This is one of two long sides of a roller table's bed, 1,000 mm long, joined at its corners to end members of 80 x 40 mm tube standing on edge. Measured from mid-length, the underside and the outer face, it carries four rollers (60 mm across) with axes at ±133.3 and ±400 mm, 60 mm up; their ends lie 25 mm and their shaft ends 19.5 mm inside the outer face, and they must lift out upwards. Each shaft bears on a 20 mm boss with a 13.8 x 1.2 mm spigot in the outer wall, loaded with up to 1,226 N at two neighbouring rollers; the rail stands on legs at ±350 mm, on heads 80 mm long, and takes M8 rivet nuts (11 mm body, 12 mm countersunk head) 20 mm up at ±236, ±312, ±388 and ±464 mm. Coolant runs in, and 2,000 are needed a year.

The end members settle the outside: 80 x 40 mm tube on edge, mitred at 45 degrees. I take S235 with a 1.5 mm wall, sawn, milled and drilled, then powder coated after welding.

Each roller gets a U-shaped pocket through the top and inner wall, 64 mm wide, which leaves 2 mm round the roller. It stops 15 mm from the outer face, so the shaft's end passes with 4.5 mm to spare. The outer wall stays whole apart from its holes, because it carries the bosses.

The worst section is at a middle pocket: 1,226 N x 217 mm = 266 Nm, or about 95 MPa before local peaks, against 235.

The 14 mm boss holes give the spigots 0.2 mm of play. The rivet nuts sit in countersinks, so that the face stays flat for the legs. A 10 mm drain under each pocket lets the coolant out, 5 mm clear of the nearest leg head.

CAD program (CadQuery, mm):

```python
"""Side rail.

The origin is at mid-length in the middle of the tube, 40 mm above the underside
and 20 mm inside the outer face, which looks to -y.
"""

import cadquery as cq

TUBE_H, TUBE_W, TUBE_R = 80, 40, 3
WALL = 1.5  # of the tube
BED_L = 1000
ROLLERS, ROLLER_SPAN, ROLLER_DROP = 4, 800, 20  # drop: the axis below the bed's top
POCKET_W, POCKET_DEPTH = 64, 25  # U-shaped room for a roller's end
BOSS_HOLE = 14
DRAIN_D = 10  # in the rail's floor under each pocket
LEG_SPAN = 700
GUSSET_LAP = 40
GUSSET_SCREWS, GUSSET_PITCH = 4, 76
RIVNUT_D = 11
RIVNUT_HEAD = 12
ROLLER_XS = [ROLLER_SPAN * (i / (ROLLERS - 1) - 0.5) for i in range(ROLLERS)]
LEG_XS = [-LEG_SPAN / 2, LEG_SPAN / 2]
GUSSET_XS = [GUSSET_PITCH * (i - (GUSSET_SCREWS - 1) / 2) for i in range(GUSSET_SCREWS)]
RIVNUT_XS = [leg + x for leg in LEG_XS for x in GUSSET_XS]
SHAFT_RISE = TUBE_H / 2 - ROLLER_DROP  # above the rail's middle
RIVNUT_RISE = (GUSSET_LAP - TUBE_H) / 2


def box_tube(length, wall=WALL, r=TUBE_R):
    """A length of the rectangular tube along x, on edge."""
    bore = (
        cq.Workplane("XY")
        .box(length, TUBE_W - 2 * wall, TUBE_H - 2 * wall)
        .edges("|X")
        .fillet(r - wall)
    )
    return cq.Workplane("XY").box(length, TUBE_W, TUBE_H).edges("|X").fillet(r).cut(bore)


def mitred_tube(length):
    """The tube with both ends mitred; its long face looks to -y."""
    mitre = (
        cq.Workplane("XY")
        .polyline(
            [
                (-length / 2, -TUBE_W / 2),
                (length / 2, -TUBE_W / 2),
                (length / 2 - TUBE_W, TUBE_W / 2),
                (-length / 2 + TUBE_W, TUBE_W / 2),
            ]
        )
        .close()
        .extrude(TUBE_H, both=True)
    )
    return box_tube(length).intersect(mitre)


pockets = (
    cq.Workplane("XZ", origin=(0, TUBE_W / 2, 0))
    .pushPoints([(x, SHAFT_RISE) for x in ROLLER_XS])
    .circle(POCKET_W / 2)
    .extrude(POCKET_DEPTH)
    .pushPoints([(x, SHAFT_RISE + TUBE_H / 4) for x in ROLLER_XS])
    .rect(POCKET_W, TUBE_H / 2)
    .extrude(POCKET_DEPTH)
)

rail = (
    mitred_tube(BED_L)
    .cut(pockets)
    .copyWorkplane(cq.Workplane("XZ", origin=(0, -TUBE_W / 2, 0)))
    .pushPoints([(x, SHAFT_RISE) for x in ROLLER_XS])
    .hole(BOSS_HOLE, WALL)
    .pushPoints([(x, RIVNUT_RISE) for x in RIVNUT_XS])
    .cskHole(RIVNUT_D, RIVNUT_HEAD, 90, WALL)
    .copyWorkplane(cq.Workplane("XY", origin=(0, 0, WALL - TUBE_H / 2)))
    .pushPoints([(x, 0) for x in ROLLER_XS])
    .hole(DRAIN_D, WALL)
)

result = rail
```
